A 67 kg glass table top floats 25 mm above the cabinets that carry it, on eight supports that should hardly be seen. Each stands on a steel rim whose flat part is 12 mm wide, and carries a 1.5 mm glide pad, 58 x 10, under the glass; if the top rocks and someone leans right over one support, it takes about 520 N. Cabinets are rolled in and out under the glass along the rim, which drags on the support with up to 100 N, and 200 are needed a year. Beside each support a clear key, 8 mm deep, is bonded under the glass, 0.2 mm off the support's outer side; it bears on that side to locate the top.

To disappear under glass the post is clear acrylic, and the laser leaves its edges polished.

It is cut from 12 mm cast sheet and stood on edge, 60 long and 23.5 high. The sheet's thickness then only has to match the 12 mm flat of the rim, as each key is bonded 0.2 off its own post, thick or thin. The height, which levels the glass, comes from the cut, because cast sheet varies in thickness. With the 1.5 mm pad it fills the 25 mm.

The length follows the cabinet's way. A drag of 100 N at the top tips with 100 × 25 = 2.5 N m, while 520 N on a base 60 long resists with 15.6, so the bond to the rim is barely worked that way. Across, it is: every 100 N from a key, about 20 up, tips with 2 N m, while the post's share of the glass, 82 N on a base 12 wide, resists with only 0.5. The bond then takes up to 2000 / (60 × 12² / 6) = 1.4 MPa at its edge, which calls for a clear structural adhesive and not for tape. The post stands on a laser-cut edge, which would craze under the adhesive, so it is annealed at 80 °C before it is bonded. Pressure is highest under the pad, which bears on only 46 of its 58 mm because its ends are bevelled: 520 / (46 × 10) = 1.1 MPa, very little for acrylic. The corners have a radius of 1.

CAD program (CadQuery, mm):

```python
"""Glass post. Stands on the flat of the top frame's rim, which is z = 0; its length runs along y."""

import cadquery as cq

TOP_T = 12
TOP_Z = 755
UNDER_TOP = TOP_Z - TOP_T
POST_T = 12
POST_L = 60
PAD_T = 1.5
CAB_TOP = 718

result = (
    cq.Workplane("XY")
    .box(POST_T, POST_L, UNDER_TOP - PAD_T - CAB_TOP, centered=(True, True, False))
    .edges("|X")
    .fillet(1)
)
```
